Last gear in the drive to a pool robot's brush. It sits on the end of a layshaft and turns the roller from inside. Distances are from the layshaft's end face, inboard positive.

- Roller: 24 inner teeth, module 1.5, 20°, cut short to a tip circle of 34.2 mm, from 0.5 to 8 mm; its axis is 7.5 mm from the layshaft's.
- Layshaft: Ø12.0 mm at its end, widening evenly to 12.1 mm at −9 mm, with a flat 5 mm from the axis; its last 9 mm is free to hold the gear. A 2.9 mm tapping screw comes through its centre and reaches 7 mm beyond the end. A moulding nib stands up to 0.5 mm proud of the end, 3.6 mm from the axis, opposite the flat.
- Bearing: a fixed ASA bore of 16.2 to 16.4 mm, from −0.5 to −11.4 mm.
- 157 rpm in pool water without grease; 0.8 N m if the brush jams.
- 60,000 a year.

The centre distance fixes the teeth: 24 − 2 × 7.5 / 1.5 = 14. A jam puts 0.8 / 0.0105 = 76 N on them. They mesh over 7 mm, stand 3.15 mm high and are 2.12 mm thick at the root, not counting its radii. With the whole load at one tip, the root stress is 6 × 76 × 3.15 / (7 × 2.12²) = 46 N/mm². Acetal yields at about 65 N/mm², runs dry or wet, and hardly swells in water.

Sharp corners at the roots could double that stress to 92 N/mm², past yield, and start a crack. So the roots have a radius of 0.6 mm, which keeps the rise to about a fifth: 1.2 × 46 = 55 N/mm². The radius reaches less than 0.6 mm up the tooth, and the roller's teeth stay 0.75 mm off the root, so it clears them.

The gear is 7.5 mm wide. Behind it a neck of 15.9 mm does two jobs: outside it runs in the fixed bore, inside it takes the shaft's end, with a flat to pass the torque. Its wall is about 1.8 mm. The screw only holds the gear on, and cuts its thread in a cored hole in the middle.

A ring-shaped groove, 5.5 mm deep in the free face, leaves about 2 mm of plastic round the screw and under the teeth, so the teeth don't sink as they cool. A dimple 0.6 mm deep clears the shaft's nib. The part is injection moulded in one shot.

CAD program (build123d, mm):

```python
"""Brush pinion. Turns the roller. The layshaft's end face is at z = 126, and z points outboard, against the brief's distances."""

import math
from build123d import *

DRAFT = 0.7
SIDES = (1, -1)
MODULE, FACE, BACKLASH = 1.5, 7.5, 0.15
LAY_TEETH = 14
TOOTH_ROOT_R = 0.6
LAY_END_X = 126
LAY_GATE_X = -3.6
PILOT = {2.2: 1.75, 2.9: 2.3, 3.5: 2.8, 4.2: 3.35}


def polar(r, degrees):
    return r * math.cos(math.radians(degrees)), r * math.sin(math.radians(degrees))


def slope(degrees):
    return math.tan(math.radians(degrees))


def oblong(length, width, r=0, x=0, y=0):
    return tuple((x + a * length / 2, y + b * width / 2, r) for a, b in ((1, 1), (-1, 1), (-1, -1), (1, -1)))


def turns(corners):
    """Each corner with its radius and the directions into and out of it."""
    points = [Vector(c[0], c[1]) for c in corners]
    for k, p in enumerate(points):
        yield p, corners[k][2] if len(corners[k]) > 2 else 0, (p - points[k - 1]).normalized(), (points[(k + 1) % len(points)] - p).normalized()


def grown(corners, by):
    """The same outline, moved outward."""
    sense = math.copysign(1, sum(a[0] * b[1] - a[1] * b[0] for a, b in zip(corners, (*corners[1:], corners[0]))))
    out = []
    for p, r, u, v in turns(corners):
        q = p + (u + v).cross(Vector(0, 0, sense)) * (by / (1 + u.dot(v)))
        out.append((q.X, q.Y, max(r + by * sense * math.copysign(1, u.cross(v).Z), 0.3) if r else 0))
    return tuple(out)


def outline(corners, z=0):
    """A closed wire through corners (x, y) or (x, y, radius)."""
    ends, edges, up = [], [], Vector(0, 0, z)
    for p, r, u, v in turns(corners):
        back = r * math.tan(math.acos(max(-1, min(1, u.dot(v)))) / 2)
        ends.append((p - u * back + up, p + v * back + up, u))
    for (a, b, u), (c, _, _) in zip(ends, ends[1:] + ends[:1]):
        if (b - a).length > 1e-6:
            edges.append(Edge.make_tangent_arc(a, u, b))
        edges.append(Edge.make_line(b, c))
    return Wire(edges)


def prism(corners, z0, z1, draft=DRAFT):
    """The outline at z0, narrowing toward z1."""
    if not draft:
        return Solid.extrude(Face(outline(corners, z0)), (0, 0, z1 - z0))
    return Solid.make_loft([outline(corners, z0), outline(grown(corners, -abs(z1 - z0) * slope(draft)), z1)], ruled=True)


def peg(x, y, z0, z1, d, draft=DRAFT):
    """A boss or a core pin, d across at z0, narrowing toward z1."""
    height, base = abs(z1 - z0), Plane((x, y, z0), (1, 0, 0), (0, 0, z1 - z0))
    return Solid.make_cone(d / 2, d / 2 - height * slope(draft), height, base) if draft else Solid.make_cylinder(d / 2, height, base)


def pilot(x, y, z0, z1, screw):
    """The cored hole of a tapping screw, with a lead-in at z0."""
    return peg(x, y, z0, z1, PILOT[screw] + 0.1, 0.55) + peg(x, y, z0, z0 + math.copysign(0.6, z1 - z0), PILOT[screw] + 1, 45)


def keyed(d, flat, z0, z1, draft=DRAFT):
    """A round with one flat toward +x."""
    return peg(0, 0, z0, z1, d, draft) & prism(oblong(2 * d, 2 * d, 0, flat - d), z0, z1, draft)


def turned(profile, angle=360):
    return Solid.revolve(Face(Plane.XZ * outline(profile)), angle, Axis.Z)


def involute(teeth, addendum, dedendum, thicker):
    """A spur gear's face with a tooth on +x; pressure angle 20 degrees."""
    pitch = MODULE * teeth / 2
    base, tip, root = pitch * math.cos(math.radians(20)), pitch + addendum * MODULE, pitch - dedendum * MODULE
    roll = lambda r: math.tan(math.acos(base / r)) - math.acos(base / r)
    half = lambda r: math.degrees((math.pi * MODULE / 2 + thicker) / (2 * pitch) + roll(pitch) - roll(max(r, base)))
    low, edges = max(base, root), []
    for k in range(teeth):
        at = lambda r, way, n=k: polar(r, 360 * n / teeth + way * half(r))
        for way in SIDES:
            edges.append(Edge.make_three_point_arc(at(low, way), at((low + tip) / 2, way), at(tip, way)))
            if root < base:
                edges.append(Edge.make_line(at(root, way), at(base, way)))
        edges += [Edge.make_line(at(tip, -1), at(tip, 1)), Edge.make_line(at(root, 1), at(root, -1, k + 1))]
    return Face(Wire(edges))


def pinion(teeth, z):
    return Solid.extrude(Pos(0, 0, z) * involute(teeth, 1, 1.1, -BACKLASH), (0, 0, FACE))


foot = LAY_END_X - FACE
with BuildPart() as gear:
    add(pinion(LAY_TEETH, foot))
    # Rounds the teeth's roots, where a sharp corner could crack if the brush jams
    fillet([e for e in gear.edges().filter_by(Axis.Z) if math.hypot(e.center().X, e.center().Y) < MODULE * (LAY_TEETH / 2 - 1)], TOOTH_ROOT_R)
    add(peg(0, 0, LAY_END_X, LAY_END_X + 9, 15.9, 0.55))
    add([keyed(12.3, 5.15, LAY_END_X + 9, LAY_END_X, 0.55), keyed(13.7, 5.85, LAY_END_X + 9, LAY_END_X + 8, 45), pilot(0, 0, LAY_END_X, foot, 2.9)], mode=Mode.SUBTRACT)
    add(turned(((3.2, foot), (6.6, foot), (6.4, foot + 5.5), (3.4, foot + 5.5))), mode=Mode.SUBTRACT)
    # A dimple clears the vestige of the layshaft's gate
    add(peg(LAY_GATE_X, 0, LAY_END_X, LAY_END_X - 0.6, 2.8, 10), mode=Mode.SUBTRACT)

result = gear.part
```
